An air cylinder opens and shuts the lid of a shaker through a flat link. This part joins the piston rod to the link.

- Datum: the rod's axis and the shoulder at its end; mm.
- Rod: an M4 stud, 4.5 long, stands on the shoulder.
- Link: 3 thick and 10 wide. It swings on a shoulder screw with a 4 mm shoulder 3.5 long and an M3 thread 5 long. The screw crosses the rod's axis 10.5 beyond the shoulder.
- The link's near face runs 3.75 to one side of the rod's axis.
- The block passes through a 24 mm round hole on each stroke.
- Force: 121 N pushing, 90 N pulling, at every drink.
- Splashes; 3,000 a year.

Two threads at right angles are all this part needs, so it is a plain block, sawn from a larger 6061-T6 flat bar, milled to size, since 14 × 7 mm is no stock section, then drilled and tapped.

The link fixes the thickness: 7 mm puts the block's face 3.5 mm from the rod's axis, and the link runs past it with 0.25 mm to spare. That also leaves 1.5 mm of metal on each side of the M4 thread. The width is 14 mm; corner to corner the block measures 15.7 mm and passes the 24 mm hole freely.

It is 16.5 mm long, which leaves 6 mm beyond the cross thread's axis. The M4 thread is 5.5 mm deep and its drill ends 2.1 mm short of the cross hole. Strength is no issue: the link pushes with 121 N, 5.25 mm off the rod's axis, and on the (14 − 3) × 7 mm section at the cross hole thrust and bending make about 9 MPa.

CAD program (FreeCAD, mm):

```python
"""Rod block."""

import FreeCAD as App
import Part
from FreeCAD import Vector

PITCH = {2: 0.4, 2.5: 0.45, 3: 0.5, 4: 0.7, 5: 0.8, 6: 1, 8: 1.25}
SHELVES = (-48, -3, 58)
SHELF_THICK = 8
ROD_Z = 34
CYLINDER = (29, 43.5)
ROD_THREAD = 4
LID_STROKE = 23.5
ROD_PIN = (82, ROD_Z)
BLOCK = (7, 14)
BLOCK_THREAD = 5.5
Y, Z = Vector(0, 1, 0), Vector(0, 0, 1)


def drill(shape, origin, direction, d, depth):
    return shape.cut(Part.makeCylinder(d / 2, depth, origin, direction))


def tap(shape, origin, direction, m, depth):
    """A blind thread, drilled two pitches deeper."""
    shape = drill(shape, origin, direction, m, depth)
    return drill(shape, origin, direction, m - PITCH[m], depth + 2 * PITCH[m])


CYLINDER_FOOT = SHELVES[1] + SHELF_THICK / 2
ROD_END = CYLINDER_FOOT + CYLINDER[1] + 3.5 + LID_STROKE
BLOCK_HEIGHT = ROD_PIN[0] + 6 - ROD_END

part = Part.makeBox(BLOCK[1], BLOCK[0], BLOCK_HEIGHT, Vector(-BLOCK[1] / 2, -BLOCK[0] / 2, 0))
part = tap(part, Vector(0, 0, 0), Z, ROD_THREAD, BLOCK_THREAD)
part = drill(part, Vector(0, -BLOCK[0] / 2, ROD_PIN[0] - ROD_END), Y, 3, BLOCK[0])

result = part
Part.show(result)
```
